- Ends the outward stroke of an air cylinder softly; it travels with the piston rod.
- Datum: the front of a 9.4 mm flange on the rod, which backs it up.
- Rod: 5.98 mm, narrowing to 5.34 mm over the last 0.5 mm before the flange. The part must not wander along it.
- At full stroke the fixed cover's end face lies 1.5 mm ahead of the datum. That face is a ring from 6.65 to 8.8 mm across.
- All this is in a 10 mm bore, where air must pass round the part to reach the piston.
- Thrust 78.5 N at 1 MPa; blow about 10 mJ at 500 mm/s.
- -20 to 70 °C, greased.
- 40,000 a year; each cylinder has two.

A plain TPU ring between flange and cover does the job and is moulded in one piece. Its 1.5 mm thickness sets where the stroke ends.

The hole is 5.74 mm, so the ring grips the 5.98 mm rod by about 0.24 mm and stays against its flange. The outside is 8.6 mm, which leaves a 0.7 mm gap all round for air in the 10 mm bore.

The front outer edge is rounded by 0.3 mm, so contact with the cover runs from 6.65 to 8.0 mm across. At full pressure that is 78.5 / 15.5 = 5 MPa on the rubber. The rear face is left flat, for full support on the flange, and is where the mould parts.

The model, in OpenSCAD:

```openscad
// Front bumper. Its front face lies on z = 0; its rear face bears on the flange, the brief's datum, at z = 1.5.

$fn = 96;

LEAD = 0.3;
PLAY = 0.06;  // off the shaft of a close fit, before its coat
FRONT_BUMPER_D = 8.6;
FRONT_BUMPER_T = 1.5;
BUMPER_GRIP = 0.2;  // on the diameter; the front bumper is captive on its rod besides
ROD_D = 6;
ROD_GROUND = ROD_D - PLAY;  // 6 f7 with its 20 um of hard chrome

// The half section of a ring, its outer edge at the start rounded by r.
module band(inner, outer, start, width, r) {
    arc = [for (a = [-90 : 5 : 0])
        [outer / 2 - r + r * cos(a), start + r + r * sin(a)]];
    polygon(concat(
        [[inner / 2, start]],
        arc,
        [[outer / 2, start + width], [inner / 2, start + width]]
    ));
}

rotate_extrude()
    band(ROD_GROUND - BUMPER_GRIP, FRONT_BUMPER_D, 0, FRONT_BUMPER_T, LEAD);
```
